A small pawl links the winding sprocket of a circuit breaker to its camshaft and lifts out once the spring is charged. It pivots on a pin in the side of a wheel on that shaft.

- Wheel: steel, 10 mm thick, with a 10 mm hole. Nothing may stand out on its far side.
- Pawl: hardened, 6 mm thick, with an 8 mm bore. It runs 0.2 mm off the wheel's face.
- The sprocket's flat face lies 6.4 mm from the wheel and turns relative to it. It also keeps the pawl from sliding off.
- Load: the camshaft needs up to 40 N m, which the pawl takes at 23 mm from the axis. The pin bears 1.7 kN across it.
- The pawl swings by up to 19 degrees, 10,000 times, lightly greased.
- 1,500 pins a year.

Only 6.4 mm lies between wheel and sprocket, and the pawl fills nearly all of it. There is no room for a head or a clip, and none is needed, as the sprocket's face holds the pawl on. The pin is therefore a plain step: a 10.02 mm seat pressed through the wheel's full thickness, and a 7.95 mm journal that stands out 6 mm. It ends 0.4 mm short of the sprocket.

The journal is loaded about 3.5 mm from the wheel, and a relief groove leaves its root 7.35 mm thick, so it bends there with 1,700 x 3.5 / 39 = 153 MPa. That is modest, but the pawl swings on a very short bearing. The pin is therefore 16MnCr5, case hardened to 60 HRC like a race, with a tough core for the jerk as the tooth picks up the pawl.

It is turned, hardened, and ground on both diameters, since one must grip and the other run free.

Without the groove, the journal would meet the seat in a sharp inside corner. A grinding wheel can't reach into it, and a hardened pin would crack there first. The journal therefore has a relief groove at its root, 1 mm wide and 0.3 mm deep, with 0.3 mm radii. A plain root of 7.95 mm, loaded 3 mm from the wheel, would bend with only 1,700 x 3 / 49 = 104 MPa, but the 153 MPa in the groove are still modest for this steel.

The model, in build123d:

```python
"""Drive pawl pin."""

import math
from build123d import *

RUN = 0.05  # play of a running fit, off the shaft
PIN_TIGHT = 0.02
SMALL_PIN_D = 10
HOLD_WHEEL_X = (141.5, 151.5)
DOG_T = 6
DOG_PIN_D = 8
RELIEF = (1, 0.3, 0.3)  # width, depth and radii of the groove at the journal's root
FRONT = Plane.XZ
ADD = Mode.ADD


def outline(*corners):
    """A closed sketch of straights; a corner (u, v, radius) is rounded."""
    points = [Vector(*tuple(c)[:2]) for c in corners]
    ends, arcs = [], []
    for k, (c, p) in enumerate(zip(corners, points)):
        radius = (*c, 0)[2]
        back, on = (points[k - 1] - p).normalized(), (points[(k + 1) % len(points)] - p).normalized()
        half = math.radians(back.get_angle(on)) / 2
        ends.append((p + back * (radius / math.tan(half)), p + on * (radius / math.tan(half))))
        if radius:
            arcs.append((ends[-1][0], p + (back + on).normalized() * (radius / math.sin(half) - radius), ends[-1][1]))
    with BuildSketch() as sketch:
        with BuildLine():
            for arc in arcs:
                ThreePointArc(*arc)
            for (_, a), (b, _) in zip(ends, ends[1:] + ends[:1]):
                if (b - a).length > 1e-6:
                    Line(a, b)
        make_face()
    return sketch.sketch


def turn(*corners, at=Location(), mode=ADD):
    """Revolves a half section of corners (radius, height) about z of the place given."""
    revolve(at * (FRONT * outline(*corners)), Axis.Z.located(at), mode=mode)


def steps(start, *lengths, lead=0.5):
    """A turned piece along z: each (diameter, up to) in turn, with chamfered ends; a third value rounds a step's corners."""
    edge, z = [], start
    for d, end, *radius in lengths:
        edge += [(d / 2, z, *radius), (d / 2, end, *radius)]
        z = end
    first, last = edge[0][0], edge[-1][0]
    turn((0, start), (first - lead, start), (first, start + lead), *edge[1:-1], (last, z - lead), (last - lead, z), (0, z))


with BuildPart() as pin:
    journal, (width, deep, radius) = DOG_PIN_D - RUN, RELIEF
    steps(HOLD_WHEEL_X[0] - HOLD_WHEEL_X[1], (SMALL_PIN_D + PIN_TIGHT, 0), (journal - 2 * deep, width, radius), (journal, DOG_T), lead=0.3)

result = pin.part
```
